Crop cage, intermediate uprights: the walls are frames of 30 mm square stainless tube, with 468 mm clear between the bottom and top members. Wire mesh of 3 mm wire at 40 mm spacing fills them. The longest wall is 1,356 mm wide inside its end uprights, too wide for the mesh to hold loose cabbages without bulging.

Design the upright that divides the walls into bays. It must join the top and bottom members and give the mesh on either side an edge to be welded to. One design should serve all four walls. The worst case is the front wall under downhill braking, where one upright takes about 550 N spread over its height. Wet crop, daily hosing. Six per vehicle makes 180 a year.

One length fits every wall because the clear height is the same, so this can be the plainest part of the cage: 30 × 30 × 1.5 mm tube in 304, sawn square to 468 mm.

Flat bar would be enough to hold the mesh but would bend easily outward. The tube sees 550 N × 0.468 m / 8 = 32 N·m, about 22 MPa. It is also as deep as the frame, so the mesh lies in one plane across all bays. Two of them divide the longest wall into three bays of 432 mm.

The ends are cut square because they butt against the flat faces of the members above and below. The TIG weld round each end also closes the tube against wash water. It is passivated with the finished cage.

CAD program (CadQuery, mm):

```python
"""Mullion."""

import cadquery as cq

TUBE = 30
TUBE_WALL = 1.5
TUBE_R = 2.5
FRAME_H = 528
BAY_H = FRAME_H - 2 * TUBE


def square_tube(length, size, wall, radius):
    """A sawn tube along X about its middle."""
    bore = (
        cq.Workplane("YZ")
        .rect(size - 2 * wall, size - 2 * wall)
        .extrude(length / 2, both=True)
        .edges("|X")
        .fillet(radius - wall)
    )
    return (
        cq.Workplane("YZ")
        .rect(size, size)
        .extrude(length / 2, both=True)
        .edges("|X")
        .fillet(radius)
        .cut(bore)
    )


result = square_tube(BAY_H, TUBE, TUBE_WALL, TUBE_R)
```
